If a robot's control fails, its turning upper part must be caught at ±170.5° by this pin, which stands on the cast base 92 mm from the turning axis. Above the pin's boss, a cast dog, 18.6 mm wide at that radius, sweeps by between 26 and 35 mm height, and a rubber pad 2 mm thick lies on each side of the pin there. The boss is 34 mm wide and 50 deep, the castings may see no more than 10 kN, and the arm arrives with 136 J; after such a hit the pin is replaced on site, and one goes into each of 1,500 arms a year.

The pin must be the weakest link and take the energy by bending. I use soft S355, turned and zinc-plated but not hardened, because a hard pin could snap.

A plain Ø16 shank would yield fully at about 16³ / 6 × 400 MPa = 273 N m. The dog pushes 30 mm above the boss, so bending would set in near 9 kN. The force would then climb, because S355 bent this far hardens to about its tensile strength, 470 to 630 MPa. Even 16³ / 6 × 470 MPa = 321 N m would make 10.7 kN, and the strongest bar 14.3.

As the pin leans, the push slides down to the dog's lower edge at 26 mm, and the force would rise to between 12.3 and 16.5 kN. That exceeds the castings' 10 kN by 2.3 to 6.5 kN. So the shank is turned down to a neck of Ø14 from 3 mm below the boss's top up to the blade, with a 1 mm radius at the foot, and I order the bar with a tensile strength of 470 to 560 MPa. At most 14³ / 6 × 560 MPa = 256 N m then makes 9.9 kN, even with the push at 26 mm. The softest bar takes the 136 J in about 19 mm. It then leans by 136 J / 215 N m, or 36°, and the pushed edge of its top still stands about 3 mm above the dog's lower edge.

The top is milled to a blade 8 mm thick. At ±170.5° there are about 31 mm at this radius for dog, pin and pads, and a full Ø16 with its pads would leave the dog only 10.5. The blade's root lies 6.5 mm under the push, so the shank bends first.

The pin sits 46 mm deep as a slip fit. A notch 6 mm wide and 1 deep takes a set screw, which holds it and keeps the flats square to the dog.

The part in CadQuery (millimetres):

```python
"""Stop pin."""

import cadquery as cq

BREAK = 0.3  # all cut edges that a hand meets are broken so far; on the blade, the neck and the notch this is not drawn
PLAY = 0.03  # a pilot is this much under its bore
STOP_SEAT = 170
STOP_PIN = 16
STOP_SUNK = 46
STOP_TOP = 204
STOP_BLADE = 8
STOP_NOTCH = (6, 1)
STOP_NECK = (14, 3, 1)  # diameter, start below the boss's top, and radius at its foot; for a bar of 470 to 560 MPa tensile strength
DOG_LOW = 196


STOP_FLATS = DOG_LOW - 2.5 - STOP_SEAT

wide, deep = STOP_NOTCH
neck, foot, root = STOP_NECK

pin = (
    cq.Workplane("XY", origin=(0, 0, -STOP_SUNK))
    .circle((STOP_PIN - PLAY) / 2)
    .extrude(STOP_SUNK + STOP_TOP - STOP_SEAT)
    .edges("%CIRCLE")
    .chamfer(BREAK)
)

# the neck bends first, and limits the force on the castings
neck_cut = (
    cq.Workplane("XZ")
    .moveTo(neck / 2, STOP_FLATS)
    .lineTo(neck / 2, root - foot)
    .tangentArcPoint((neck / 2 + root, -foot), relative=False)
    .lineTo(STOP_PIN, -foot)
    .lineTo(STOP_PIN, STOP_FLATS)
    .close()
    .revolve(360, (0, 0), (0, 1))
)

flats = (
    cq.Workplane("XY", origin=(0, 0, STOP_FLATS))
    .pushPoints([(0, s * (STOP_BLADE + STOP_PIN) / 2) for s in (1, -1)])
    .rect(STOP_PIN, STOP_PIN)
    .extrude(STOP_PIN)
)

notch = cq.Workplane("XY", origin=(STOP_PIN / 2, 0, -STOP_SUNK / 2)).box(2 * deep, STOP_PIN, wide)

result = pin.cut(neck_cut).cut(flats).cut(notch)
```
